Design the underside covering of a drone's tail control surface, which swings 25° each way between two fixed ribs 660 mm apart. Take the hinge axis as datum: it runs 7 mm above the underside, and the trailing edge lies 75 mm behind it. Inside, the covering rests on ribs, on a web 8 mm behind the axis and on an edge strip that starts 62 mm behind it. A control horn 2 mm thick, 310 mm from one end of the hinge, comes down through the underside between 6 and 23 mm behind the axis and is already in place when the covering goes on from behind. Air at 100 km/h presses with about 470 Pa. Each aircraft has a left and a right surface, mirror images of each other, which makes 120 coverings a year.

The underside is flat, so this is a plain sheet of 0.5 mm polycarbonate, cut by laser, painted and bonded on. A flat sheet can be turned over, and one cut part therefore serves left and right although the horn is off centre.

The sheet is 657 mm long, which leaves 1.5 mm at each end for the swing. Its front edge starts 1 mm behind the hinge axis and its rear edge is the trailing edge. The horn's slot is 2.4 mm wide, 0.2 mm clear on each side, and runs to 24 mm behind the axis. It is open at the front, so the sheet slides forward past the horn.

Between web and edge strip the sheet spans about 54 mm. Under 470 Pa it bends to some 4 MPa, far below what polycarbonate bears.

The part in CadQuery (millimetres):

```python
"""Ruddervator lower skin, drawn flat: x runs along the hinge from one end, y aft from the hinge axis, and z = 0 is the sheet's middle, 6.75 mm below that axis."""

import math
import cadquery as cq

SKIN = 0.5
TAIL_SLOPE = 0.08  # of the aerofoil's flat rear part
TAIL_CHORD = 300
TAIL_LONG = 710
HINGE = (25, TAIL_LONG - 25, 0.75)  # from, to, share of the chord
END_GAP = 1.5
FLAP_RIB = 2
HORN_X = 310

start, end, share = HINGE
near, far = END_GAP, end - start - END_GAP
flap_chord = (1 - share) * TAIL_CHORD * math.hypot(1, TAIL_SLOPE)

corners = [(near, 1), (far, 1), (far, flap_chord), (near, flap_chord)]
sheet = cq.Workplane("XY").polyline(corners).close().extrude(SKIN / 2, both=True)
horn_slot = cq.Workplane("XY").center(HORN_X, 0).rect(FLAP_RIB + 0.4, 48).extrude(SKIN, both=True)

result = sheet.cut(horn_slot)
```
